This piece carries air thrust out through a cylinder's slot to a table. Datum: bore axis, piston's middle; sizes in mm.

- The bore is 31.7 wide and 17.6 high. The slot above it is 5 wide and ends at height 18.
- An inner band, 11.2 wide, passes lengthwise at heights 2 to 5.8. An outer band, 13 wide, passes at 22.
- Wedges that part the bands hook in at ±18.5, height 13, by 6 mm round tenons, and start at ±22.
- Plastic supports that centre it in the bore butt at ±46, with tongues 11.7 wide and 3 mm cross pins at ±37.
- Four 6 x 6 magnets go in those ends, 10.6 off centre.
- The table's key, 20 long and 22 wide, has its underside at 28.5; the table is at 32.3.
- A guide runner is 11.5 to one side, above height 19.
- Dust wipers ride along it out to ±70.

Thrust is 393 N; stops reach about 750 N, reversing, for two million double strokes. 2,000 a year.

The load crosses a slot 5 mm wide, so everything depends on a thin neck under reversing load. I make body, neck and upper shuttle in one piece of 6061-T6, with no joint to work loose. Extruding gives the whole section; windows, keyholes and notch are milled.

The neck is 4 mm thick, clear of the slot by 0.5 mm a side, and blends with 1.5 mm radii above and below. At the keyholes 30.8 mm of its length remains: 750 x 16.9 / (4 x 30.8² / 6) = 20 MPa in bending.

The body is 92 mm long and 0.7 mm clear of the bore, so only the supports touch. A channel 12 mm wide lets the inner band through; a trough 14 mm wide takes the outer one.

The shuttle is 140 x 22 mm, which leaves 0.5 mm to the runner. Its notch is 20.1 mm long, and the key bears on two 4 mm walls at 33 MPa. The notch's roots, rounded to 1.5 mm below the key, are the most stressed place and need a fatigue test.

The part in FreeCAD (millimetres):

```python
"""Piston. x = 0 is its middle, y = 0 the slot; z = 0 is the barrel's mounting face, 20 below the bore axis."""

import math
import FreeCAD as App
import Part
from FreeCAD import Vector

LEAD_IN = 0.3
BARREL_H = 38
BORE_W, BORE_H, BORE_Z = 31.7, 17.6, 20  # oblong of 491 mm2
BORE_TOP = BORE_Z + BORE_H / 2
SHUTTLE_X, SHUTTLE_W, SHUTTLE_TOP = 70, 22, 51.8
TROUGH_W, TROUGH_Z, SHUTTLE_Z = 14, 41.3, BARREL_H + 0.8  # the outer band's way
REBATE = [(10, 40.3), (9, 39.9), (9, 42.6), (SHUTTLE_W / 2, 41.6)]  # dovetail for the side wipers
PISTON_X, PISTON_PLAY = 46, 0.7
NECK_X, NECK_W, WINDOW_R = 22, 4, 4
ROOF_Z, NECK_R = BORE_TOP - PISTON_PLAY, 1.5  # the neck blends into the piston's roof and the shuttle's floor
CHANNEL_W, CHANNEL_TOP, CHANNEL_R = 12, 26.1, 2  # the inner band's way
KEYHOLE_X = 18.5
KEYHOLE_Z = 33
KEYHOLE_D = 6.2
KEYHOLE_THROAT = 4
PIN_X = 37
PIN_D = 3
MAGNET_Y = 10.6
MAGNET_D = 6
MAGNET_SEAT = (6.2, 6.2)
KEY_L = 20
KEY_T = 6
KEY_TOP = 54.5
KEY_PLAY = 0.1
NOTCH_R, NOTCH_LEAD = 1.5, 0.5  # the notch's roots are rounded below the key
NOTCH_Z = KEY_TOP - KEY_T - NOTCH_R
BACK = Vector(0, 1, 0)
SIDES = (-1, 1)
XZ = App.Placement(Vector(), App.Rotation(Vector(1, 0, 0), 90))
YZ = App.Placement(Vector(), App.Rotation(Vector(1, 1, 1), 120))


def outline(corners, radius=0):
    """A polygon; a corner's third number is its own radius."""
    points = [Vector(c[0], c[1], 0) for c in corners]
    bends = []
    for i, c in enumerate(corners):
        p = points[i]
        r = c[2] if len(c) > 2 else radius
        if not r:
            bends.append([p])
            continue
        a = (points[i - 1] - p).normalize()
        b = (points[(i + 1) % len(points)] - p).normalize()
        half = a.getAngle(b) / 2
        setback = r / math.tan(half)
        middle = p + (a + b).normalize() * (r / math.sin(half) - r)
        bends.append([p + a * setback, middle, p + b * setback])
    edges = []
    for i, bend in enumerate(bends):
        edges.append(Part.LineSegment(bends[i - 1][-1], bend[0]).toShape())
        if len(bend) == 3:
            edges.append(Part.Arc(*bend).toShape())
    return Part.Face(Part.Wire(edges))


def both_halves(half):
    return half + [(-c[0], *c[1:]) for c in reversed(half)]


def extrude_both(face, plane, amount):
    """Places a face on a plane and extrudes it by this amount to each side."""
    solid = face.translated(Vector(0, 0, -amount)).extrude(Vector(0, 0, 2 * amount))
    return solid.transformed(plane.toMatrix())


def oval():
    r = BORE_H / 2 - PISTON_PLAY
    y = PISTON_W / 2 - r
    low, high = BORE_Z - r, BORE_Z + r
    return Part.Face(Part.Wire([
        Part.LineSegment(Vector(-y, low, 0), Vector(y, low, 0)).toShape(),
        Part.Arc(Vector(y, low, 0), Vector(y + r, BORE_Z, 0), Vector(y, high, 0)).toShape(),
        Part.LineSegment(Vector(y, high, 0), Vector(-y, high, 0)).toShape(),
        Part.Arc(Vector(-y, high, 0), Vector(-y - r, BORE_Z, 0), Vector(-y, low, 0)).toShape(),
    ]))


PISTON_W = BORE_W - 2 * PISTON_PLAY


def pin_hole(x):
    """A reamed through hole for a support pin."""
    mouth, r = Vector(x, -PISTON_W / 2, BORE_Z), (PIN_D - 0.02) / 2
    hole = Part.makeCylinder(r, PISTON_W + 0.5, mouth, BACK)
    return hole.fuse(Part.makeCone(r + LEAD_IN, r, LEAD_IN, mouth, BACK))


def keyhole():
    """The joint between the neck and a band wedge, seen from the side."""
    eye = Part.makeCylinder(KEYHOLE_D / 2, 2 * NECK_W, Vector(KEYHOLE_X, -NECK_W, KEYHOLE_Z), BACK)
    throat = Part.makeBox(NECK_X + 1 - KEYHOLE_X, 2 * NECK_W, KEYHOLE_THROAT,
                          Vector(KEYHOLE_X, -NECK_W, KEYHOLE_Z - KEYHOLE_THROAT / 2))
    return eye.fuse(throat)


# the oval body is shorter than the shuttle
body = extrude_both(oval(), YZ, PISTON_X)
for t in SIDES:
    body = body.cut(Part.makeCylinder(MAGNET_D / 2 - 0.3, 2 * PISTON_X + 2,
                                      Vector(-PISTON_X - 1, t * MAGNET_Y, BORE_Z), Vector(1, 0, 0)))

neck = [(CHANNEL_W / 2, BORE_Z, 0), (CHANNEL_W / 2, ROOF_Z, 0), (NECK_W / 2, ROOF_Z, NECK_R), (NECK_W / 2, SHUTTLE_Z, NECK_R)]
shuttle = outline(both_halves([*neck, (REBATE[0][0], SHUTTLE_Z), *[(y, z, 0.2) for y, z in REBATE],
                               (SHUTTLE_W / 2, SHUTTLE_TOP), (TROUGH_W / 2, SHUTTLE_TOP), (TROUGH_W / 2, TROUGH_Z)]), 0.5)
channel = outline(both_halves([(CHANNEL_W / 2, 0), (CHANNEL_W / 2, CHANNEL_TOP, CHANNEL_R)]))
piston = body.fuse(extrude_both(shuttle, YZ, SHUTTLE_X)).removeSplitter()
piston = piston.cut(extrude_both(channel, YZ, SHUTTLE_X + 1))

# windows at both ends of the neck, where the bands leave the slot
for z, width in ((0, CHANNEL_W), (KEYHOLE_Z, TROUGH_W)):
    for s in SIDES:
        near, far = s * NECK_X, s * (NECK_X + SHUTTLE_X)
        window = outline([(near, -width / 2, WINDOW_R), (far, -width / 2), (far, width / 2), (near, width / 2, WINDOW_R)])
        piston = piston.cut(window.translated(Vector(0, 0, z)).extrude(Vector(0, 0, SHUTTLE_TOP)))

flank = (KEY_L + KEY_PLAY) / 2
notch = outline(both_halves([(flank, NOTCH_Z, NOTCH_R), (flank, SHUTTLE_TOP - NOTCH_LEAD), (flank + NOTCH_LEAD, SHUTTLE_TOP)]))
piston = piston.cut(extrude_both(notch, XZ, SHUTTLE_W))

for hole in (keyhole(), keyhole().mirror(Vector(0, 0, 0), Vector(1, 0, 0))):
    piston = piston.cut(hole)

for s in SIDES:
    piston = piston.cut(pin_hole(s * PIN_X))
    for t in SIDES:
        seat_d, seat_depth = MAGNET_SEAT
        piston = piston.cut(Part.makeCylinder(seat_d / 2, seat_depth, Vector(s * PISTON_X, t * MAGNET_Y, BORE_Z), Vector(-s, 0, 0)))

result = piston.removeSplitter()
Part.show(result)
```
